Design a push key for a toy's code pad. Datum: the key's axis is Z, pointing out; Z 0 is the crown line of the deck.

The deck is a 2 mm wall curved to radius 100, its crown 24.5 mm to one side of the key's axis. The hole is 15.3 mm across. A circuit board lies at Z −11.2. On it is a 1 mm rubber mat with a dome under the key: top 4.6 mm across at Z −6.0, contact closing after 0.9 mm of travel. Windows in the mat, 5.7 to 8.4 mm from the axis on the crown side and opposite it, 3.4 mm wide, leave the board bare. A neighbouring key's straight edge stands 8.25 mm away on the crown side, just under the deck; it starts level with this key's axis and runs 10.4 mm to one side.

The key must not fall out, turn or crush the mat under a hard thumb; normal pressing takes 2 N. It goes in from behind. 200,000 a year.

Three things have to be stopped here: falling out, turning and crushing the mat. One ABS moulding does all three, given wider windows in the mat.

A flange of 17 × 12.8 mm, 1.2 mm thick, lies under the deck and follows its curve. Its corners reach at least 9.7 mm from the axis, 2 mm beyond the hole's edge, so the key can't come out. Its straight side stands 0.3 mm from the neighbour's, which stops a turn one way after 3.4°.

The other way the neighbour's corner would stop it only at 14°. The feet have 0.4 mm a side in windows of 3.4 mm, or 3°, so a twisting thumb could set them down on the mat. But the deck has a rib on the far side, which holds down the mat's end; its face stands 9.35 mm from the axis. So the flange reaches 1.1 mm further on that side than toward the crown and ends 0.3 mm from the rib, which stops the other turn after 3.5°. If it followed the deck's curve underneath as well, its far edge would press 0.2 mm into the mat at full stroke. It is flat there instead, at Z −8.7, which keeps it 0.3 mm clear of the mat and leaves the edge 0.7 mm thick.

With the hole's play the key can still turn nearly 7°, which puts a foot's corner 2.4 mm off the middle of its window. I therefore ask the mat's designer to widen this key's two windows from 3.4 to 5 mm; 1 mm of mat is left beside the neighbour's window. Feet to suit 3.4 mm would be only 1.2 mm wide, and would take a hard thumb on less than half the area.

The skirt ends in two feet, 2.6 mm wide, that pass through the mat's windows. They end at Z −10.0, so with windows of 5 mm the board stops the key after 1.2 mm, even when it is turned. A hollow plunger ends at Z −6.2 and preloads the dome by 0.2 mm, which takes up rattle. At full stroke the dome has gone down 1.4 mm, 0.5 mm past contact, however hard the thumb presses.

The face stands 3.2 mm proud and runs parallel to the deck, with a 0.9 mm rounded edge and a shallow dish for the fingertip. The top wall is 1.5 mm.

The model, in FreeCAD:

```python
"""Outer key."""

import math
import FreeCAD as App
import Part
from FreeCAD import Vector

WALL = 2.0
THIN = 1.5  # the key's top wall
RIB = 1.2
DRAFT = 0.6  # ribs, bosses and bores
DECK_R = 100
KEY_D, KEY_H, KEY_TRAVEL = 14.8, 3.2, 1.2
KEY_DISH_D, KEY_DISH_H = 5.6, 0.2  # in the middle of its face
OUTER_KEY = (24.5, 5.2)
MAT_T = 1
MAT_Z = -10.2
MAT_TOP = -6.2


def slope(angle):
    return math.tan(math.radians(angle))


def block(x0, x1, y0, y1, z0, z1, r=0):
    box = Part.makeBox(x1 - x0, y1 - y0, z1 - z0, Vector(x0, y0, z0))
    if r:
        box = box.makeFillet(r, [e for e in box.Edges if e.BoundBox.ZLength > 1])
    return box


def post(d, z0, z1, draft=DRAFT):
    """A round boss or bore, d across at z0 and narrowing toward z1."""
    height = abs(z1 - z0)
    base, way = Vector(0, 0, z0), Vector(0, 0, 1 if z1 > z0 else -1)
    if draft:
        solid = Part.makeCone(d / 2, d / 2 - height * slope(draft), height, base, way)
    else:
        solid = Part.makeCylinder(d / 2, height, base, way)
    return solid.rotated(Vector(0, 0, 0), Vector(0, 0, 1), 37)


def under_deck(x, depth):
    """What lies so deep under the deck, as a key at x sees it."""
    return Part.makeCylinder(DECK_R - depth, 40, Vector(-x, -20, -DECK_R), Vector(0, 1, 0))


x = OUTER_KEY[0]

flange = WALL + 0.03
key = post(KEY_D + 0.08, -10, 6).common(under_deck(x, -KEY_H)).cut(under_deck(x, flange + 0.6)).removeSplitter()
top = max((f for f in key.Faces if isinstance(f.Surface, Part.Cylinder)), key=lambda f: f.CenterOfMass.z)
key = key.makeFillet(0.9, top.Edges)
key = key.cut(post(KEY_DISH_D, -2, 6, 0).cut(under_deck(x, KEY_DISH_H - KEY_H)))

# The flange reaches further on its far side, where a rib of the deck stops a turn; it is flat underneath there, to clear the mat
rim = block(-7.95, 9.05, -6.4, 6.4, -8.7, 0, 1.2).common(under_deck(x, flange)).cut(under_deck(x, flange + RIB))
key = key.fuse(rim).removeSplitter()

# Skirt with two feet, which end the stroke on the key board
skirt = post(KEY_D - 0.2, 0, MAT_Z - MAT_T + KEY_TRAVEL).common(under_deck(x, flange + 0.5))
for y0, y1 in ((1.3, 9), (-9, -1.3)):
    skirt = skirt.cut(block(-9, 9, y0, y1, -12, MAT_Z + KEY_TRAVEL + 0.4))
key = key.fuse(skirt).removeSplitter()
key = key.cut(post(KEY_D - 2.4, -10.5, 6).common(under_deck(x, THIN - KEY_H))).removeSplitter()

plunger = post(4.2, 4, MAT_TOP).common(under_deck(x, 0.8 - KEY_H))
key = key.fuse(plunger).removeSplitter()
key = key.cut(post(2, MAT_TOP, 4).common(under_deck(x, THIN - KEY_H))).removeSplitter()

result = key
Part.show(result)
```
